- Carries a turbocharger's rotor and closes its diffuser; 400 a year.
- z runs toward the air inlet from the diffuser face; y is up.
- Two floating bushes, 15.93 × 10 mm, at z −38 and −78, between DIN 7993 B16 wire rings.
- Thrust bearing, deflector, seal plate: up to 51.94 mm across, z −26 to −10, under a bevelled 52 × 2 circlip. Two 3 mm pins at x, y 17, 0 and −18, 4. Bearing takes oil at y 17.5.
- Spinning: compressor disc 91.4 mm, to z −2; spacer 24 mm, to −28.54. Rear seal ring, standing still: 16 mm, at −100.5.
- Cover: bore 134 mm, shoulder −13, rear face −19. Turbine housing: bore 94 mm, front face −88; heat shield at −95. Clamp plates on both hold this part at any angle.
- G1/4 feed above, 4 bar; 19 mm drain below, two M8 on 51 mm.
- Thrust 900 N; 760 °C gas behind the shield.

The hard part is to keep a 760 °C neighbour away from two oil films. I cast the housing in grey iron round a drain core. The core leaves the bushes in a 27 mm boss, hung from a rib, and a 10 mm gallery parts that boss from the hot rear wall.

The sand mould parts through the axis, feed and drain, so the flanges are coned for draft. Bore, thrust seat and front seats are turned in one chucking, which keeps them concentric; the bore is honed last.

From the feed port two 4 mm drillings slant 32° to the bushes. A third, 19 mm deep from the thrust seat, meets the front one, so every drilling is reached from an open face.

Round flanges let both end housings turn. Each stands 0.2 mm proud of its neighbour's face, so that the clamp plates press on it. A groove in the front pilot squeezes a 2 mm O-ring by 20%.

The part in CadQuery (millimetres):

```python
"""Bearing housing."""

import math
import cadquery as cq

STOCK = 1.5  # on the machined faces of castings
CAST_FILLET = 2
EXDUCER_R = 45.7
DISC_T = 2
PILOT_R, PILOT_Z, FLANGE_R, FLANGE_Z = 67, -13, 72, -19  # seat of the bearing housing
G_1_4 = (13.157, 1.337)
RECESS_R, RECESS_Z = EXDUCER_R + 0.8, -DISC_T - 1
PILOT_PLAY = 0.1
PLATE_R, PLATE_Z, PLATE_T = 26, -10, 7.5
CIRCLIP_T = 2
CIRCLIP_BEVEL = 15
GROOVE_R = 28.2
GROOVE_Z = PLATE_Z - 0.25
BEVEL = [(r, PLATE_Z + CIRCLIP_T - (r - PLATE_R) * math.tan(math.radians(CIRCLIP_BEVEL))) for r in (PLATE_R - 1, GROOVE_R)]
GROOVE_LEAD_IN = [(PLATE_R - 0.4, GROOVE_Z - 1.4), (PLATE_R + 0.4, GROOVE_Z)]  # for the seal plate's O-ring
DEFLECTOR_T = 1
THRUST_T = 7.5
SEAT_Z = PLATE_Z - PLATE_T - DEFLECTOR_T - THRUST_T
POCKET_R, POCKET_Z = 13.5, -29.5
BORE_D = 16
BUSH_L = 10
OIL_Z, BUSH_SPAN = -58, 40
BUSH_Z = [OIL_Z + side * BUSH_SPAN / 2 for side in (1, -1)]
CLIP_WIRE, CLIP_SLOT = 1.6, 1.7  # DIN 7993 B16; its half-round groove is cut square
CLIP_Z = [z + side * (BUSH_L + CLIP_SLOT + 0.1) / 2 for z in BUSH_Z for side in (1, -1)]
WAIST_R, REAR_R, REAR_Z, REAR_T = 31, 47, -88, 7  # the turbine bolts' heads pass behind feed and drain, so that the housing turns all round
REAR_END, REAR_LEAD_IN = REAR_Z - 17, 0.8
NIP = 0.2  # each flange stands so far proud of its end housing, so that the clamp plates always press on it
COVER_CLAMP_Z, TURBINE_CLAMP_Z = FLANGE_Z - NIP, REAR_Z + NIP
CORD_SLOT = 2.8
CORD_DEPTH = 1.6
COVER_SEAL_Z = -4.5
FEED_Y, FEED_BOSS_D, FEED_THREAD = 46, 24, 12  # G1/4 port, ISO 1179: the fitting's washer seals on the milled pad
OILWAY_D, OILWAY_CROSS, THRUST_FEED_Y = 4, FEED_Y - 6.4, 17.5  # the slanted drills pass the thread on both sides of the port
OILWAY_ANGLE = math.degrees(math.atan2(BUSH_SPAN / 2, OILWAY_CROSS - BORE_D / 2))
DRAIN_Y, DRAIN_Z, DRAIN_D, DRAIN_PITCH, DRAIN_THREAD, DRAIN_PAD = -42, -54, 19, 51, 13, (70, 28)  # two M8 on 51 mm
SUMP_Y, SUMP_TOP, WINDOW_D = -18.5, -10.5, 12
CAVITY_R, CAVITY_Z, CAVITY_TOP, BEARING_BOSS_R = 25, -40, 13, 13.5
GALLERY_R, GALLERY_Z, GALLERY_W = 26, -87, 10
PIN_D = 3
PIN_DEPTH = 7
PINS = [(17, 0), (-18, 4)]  # unlike, so that thrust bearing and deflector go on one way only
FRONT_FACE = [(PLATE_R + 0.7, RECESS_Z), (RECESS_R, RECESS_Z), (RECESS_R, 0), (PILOT_R - 0.5, 0), (PILOT_R - PILOT_PLAY / 2, -0.8),
              (PILOT_R - PILOT_PLAY / 2, PILOT_Z), (FLANGE_R, PILOT_Z), (FLANGE_R, COVER_CLAMP_Z)]
FRONT_BORE = [(PLATE_R + 0.7, RECESS_Z), (PLATE_R, RECESS_Z - 1.5), (PLATE_R, SEAT_Z), (POCKET_R, SEAT_Z), (POCKET_R, POCKET_Z),
              (BORE_D / 2, POCKET_Z)]
REAR_FACE = [(BORE_D / 2 + 0.6, REAR_END), (15, REAR_END), (33, REAR_END + 3), (36, REAR_Z - REAR_T), (REAR_R - REAR_LEAD_IN, REAR_Z - REAR_T),
             (REAR_R - PILOT_PLAY / 2, REAR_Z - REAR_T + REAR_LEAD_IN), (REAR_R - PILOT_PLAY / 2, TURBINE_CLAMP_Z)]
PLATE_LAND, REAR_LAND = 62, 38  # the clamp plates' seats begin at these radii
PITCH = {5: 0.8, 6: 1, 8: 1.25, 10: 1.5}
AXIS = cq.Plane((0, 0, 0), (1, 0, 0), (0, 0, 1))
FEED_FACE = cq.Plane((0, FEED_Y, OIL_Z), (1, 0, 0), (0, 1, 0))
DRAIN_FACE = cq.Plane((0, DRAIN_Y, DRAIN_Z), (1, 0, 0), (0, -1, 0))


def turned(points, place=AXIS):
    """The outline through the points (r, z), revolved about the z axis of the place."""
    profile = cq.Workplane(cq.Plane(place.origin, place.xDir, place.yDir * -1))
    return profile.polyline(points).close().revolve(360, (0, 0, 0), (0, 1, 0))


def ring(inner, outer, z, height, place=AXIS):
    return turned([(inner, z), (outer, z), (outer, z + height), (inner, z + height)], place)


def blind(place, d, depth, pitch=0):
    """A drilled hole down from the place, with its point; with a pitch, tapped to the depth and drilled further."""
    core, floor = round(d - pitch, 1) / 2, -depth - 2 * pitch
    thread = [(d / 2, -depth), (core, -depth)] if pitch else []
    return turned([(0, 0), (d / 2, 0), *thread, (core, floor), (0, floor - core * math.tan(math.radians(20)))], place)


def drain_boss():
    """The drain's pad, drawn round its bore and its two screws."""
    pad, mid_r = DRAIN_PAD[0] / 2, DRAIN_PAD[1] / 2
    end_x = DRAIN_PITCH / 2
    end_r = pad - end_x
    tilt = math.acos((mid_r - end_r) / end_x)
    mx, my = mid_r * math.cos(tilt), mid_r * math.sin(tilt)
    ex, ey = end_x + end_r * math.cos(tilt), end_r * math.sin(tilt)
    side = [(pad + 1, DRAIN_Y - STOCK), (pad + 1, DRAIN_Y + 13), (pad - 14, DRAIN_Y + 24)]
    draft = (
        cq.Workplane("XY", origin=(0, 0, DRAIN_Z))
        .polyline([(0, DRAIN_Y - 2.5), *side, *[(-x, y) for x, y in reversed(side)]])
        .close()
        .extrude(DRAIN_PAD[1], both=True)
    )
    return (
        cq.Workplane(DRAIN_FACE)
        .workplane(offset=3)
        .moveTo(-mx, my)
        .threePointArc((0, mid_r), (mx, my))
        .lineTo(ex, ey)
        .threePointArc((pad, 0), (ex, -ey))
        .lineTo(mx, -my)
        .threePointArc((0, -mid_r), (-mx, -my))
        .lineTo(-ex, -ey)
        .threePointArc((-pad, 0), (-ex, ey))
        .close()
        .extrude(-30)
        .intersect(draft)
    )


def on_waist(edge):
    """Whether the edge is the foot of the feed's or the drain's boss."""
    p = edge.positionAt(0.5)
    return abs(math.hypot(p.x, p.y) - WAIST_R) < 0.01 and abs(p.z - OIL_Z) < 19 and abs(p.y) > 0.01


def bearing_casting():
    """Parted through the axis, the oil inlet and the drain: the flanges are coned for draft."""
    rim, rear = FLANGE_R + STOCK, REAR_R + STOCK
    body = (
        turned([(0, 5), (rim, 5), (rim, FLANGE_Z - STOCK), (WAIST_R, FLANGE_Z - 7), (WAIST_R, REAR_Z + 3.5), (rear, REAR_Z + STOCK),
                (rear, REAR_Z - REAR_T - STOCK), (38, REAR_Z - REAR_T - 2.5), (35, REAR_END + 1), (15, REAR_END - STOCK), (0, REAR_END - 2.5)])
        .edges(cq.selectors.NearestToPointSelector((0, 0, FLANGE_Z - 7)))
        .fillet(6)
        .edges(cq.selectors.NearestToPointSelector((0, 0, REAR_Z + 3.5)))
        .fillet(3)
    )
    front = (
        cq.Workplane("XZ")
        .polyline([(-rim - 1, STOCK), (0, STOCK + 2), (rim + 1, STOCK), (rim + 1, 6), (-rim - 1, 6)])
        .close()
        .extrude(rim + 1, both=True)
    )
    feed = turned([(0, 2.5), (FEED_BOSS_D / 2, STOCK), (FEED_BOSS_D / 2, -20), (0, -20)], FEED_FACE)
    body = body.cut(front).union(feed).union(drain_boss())
    return body.edges().filter(on_waist).fillet(CAST_FILLET)


def segment(top, z, height):
    """The round of the drain cavity, cut off level at y = top."""
    x = math.sqrt(CAVITY_R**2 - top**2)
    return (
        cq.Workplane("XY", origin=(0, 0, z))
        .moveTo(-x, top)
        .threePointArc((0, -CAVITY_R), (x, top))
        .close()
        .extrude(height)
    )


def bearing_core():
    """The drain cavity, open to the thrust bearing, to the bore between the journals and to the rear seal."""
    front = turned([(0, SEAT_Z + STOCK), (PLATE_R - STOCK, SEAT_Z + STOCK), (PLATE_R - STOCK, 20), (0, 32)])
    bearing_boss = (
        cq.Workplane("XY", origin=(0, CAVITY_R, CAVITY_Z))
        .slot2D(2 * CAVITY_R + 2 * BEARING_BOSS_R, 2 * BEARING_BOSS_R, 90)
        .extrude(GALLERY_Z - CAVITY_Z)
    )
    cavity = segment(CAVITY_TOP, CAVITY_Z, GALLERY_Z - CAVITY_Z).cut(bearing_boss).edges("|Z and >Y").fillet(3)
    gallery = (
        cq.Workplane("XY", origin=(0, 0, GALLERY_Z))
        .circle(GALLERY_R)
        .extrude(-GALLERY_W)
        .faces("<Z")
        .edges()
        .fillet(4)
    )
    # drains the thrust bearing and its spacer's pocket, well below the seal ring
    sump = (
        segment(SUMP_TOP, CAVITY_Z, SEAT_Z + STOCK - CAVITY_Z)
        .edges("|Z")
        .fillet(3)
        .cut(ring(0, BEARING_BOSS_R, CAVITY_Z, POCKET_Z - 1 - CAVITY_Z))
    )
    drain = turned([(0, DRAIN_Y - SUMP_Y), (DRAIN_D / 2, DRAIN_Y - SUMP_Y), (DRAIN_D / 2, 20), (0, 25)], DRAIN_FACE)
    window = ring(0, WINDOW_D / 2, SUMP_Y - FEED_Y, -SUMP_Y - 3, FEED_FACE)
    return front.union(sump).union(cavity).union(gallery).union(drain).union(window)


def oilways():
    """Start, direction and length of the drillings to the two journals and to the thrust bearing."""
    slant = math.radians(OILWAY_ANGLE)
    ways = [cq.Vector(0, -math.cos(slant), side * math.sin(slant)) for side in (1, -1)]
    crossing = OIL_Z + (OILWAY_CROSS - THRUST_FEED_Y) * math.tan(slant)
    return [*[(cq.Vector(0, OILWAY_CROSS, OIL_Z), way, (OILWAY_CROSS - 5.5) / math.cos(slant)) for way in ways],
            (cq.Vector(0, THRUST_FEED_Y, SEAT_Z), cq.Vector(0, 0, -1), SEAT_Z - crossing + 1)]


far = FLANGE_R + 5
housing = (
    bearing_casting()
    .cut(bearing_core())
    .cut(turned([(0, 10), (far, 10), (far, FLANGE_Z - 5), (PLATE_LAND, FLANGE_Z - 5), (PLATE_LAND, COVER_CLAMP_Z), *reversed(FRONT_FACE),
                 *FRONT_BORE[1:], (BORE_D / 2, REAR_END + 1.2), *REAR_FACE, (REAR_LAND, TURBINE_CLAMP_Z), (REAR_LAND, REAR_Z + 5),
                 (far, REAR_Z + 5), (far, REAR_END - 5), (0, REAR_END - 5)]))
    .cut(turned([*BEVEL, (GROOVE_R, GROOVE_Z), *reversed(GROOVE_LEAD_IN)]))
    .cut(ring(PILOT_R - CORD_DEPTH, far, COVER_SEAL_Z - CORD_SLOT / 2, CORD_SLOT))
)
for z in CLIP_Z:
    housing = housing.cut(ring(0, (BORE_D + CLIP_WIRE) / 2, z - CLIP_SLOT / 2, CLIP_SLOT))
for face in (FEED_FACE, DRAIN_FACE):
    housing = housing.cut(cq.Workplane(face).box(DRAIN_PAD[0] + 4, DRAIN_PAD[1] + 2, 5, centered=(True, True, False)))
housing = housing.cut(blind(FEED_FACE, G_1_4[0], FEED_THREAD, G_1_4[1]))
for side in (-1, 1):
    screw = cq.Plane((side * DRAIN_PITCH / 2, DRAIN_Y, DRAIN_Z), (1, 0, 0), (0, -1, 0))
    housing = housing.cut(blind(screw, 8, DRAIN_THREAD, PITCH[8]))
for x, y in PINS:
    housing = housing.cut(blind(cq.Plane((x, y, SEAT_Z), (1, 0, 0), (0, 0, 1)), PIN_D, PIN_DEPTH + 1))
for start, way, length in oilways():
    housing = housing.cut(blind(cq.Plane(start, (1, 0, 0), way * -1), OILWAY_D, length))

result = housing
```
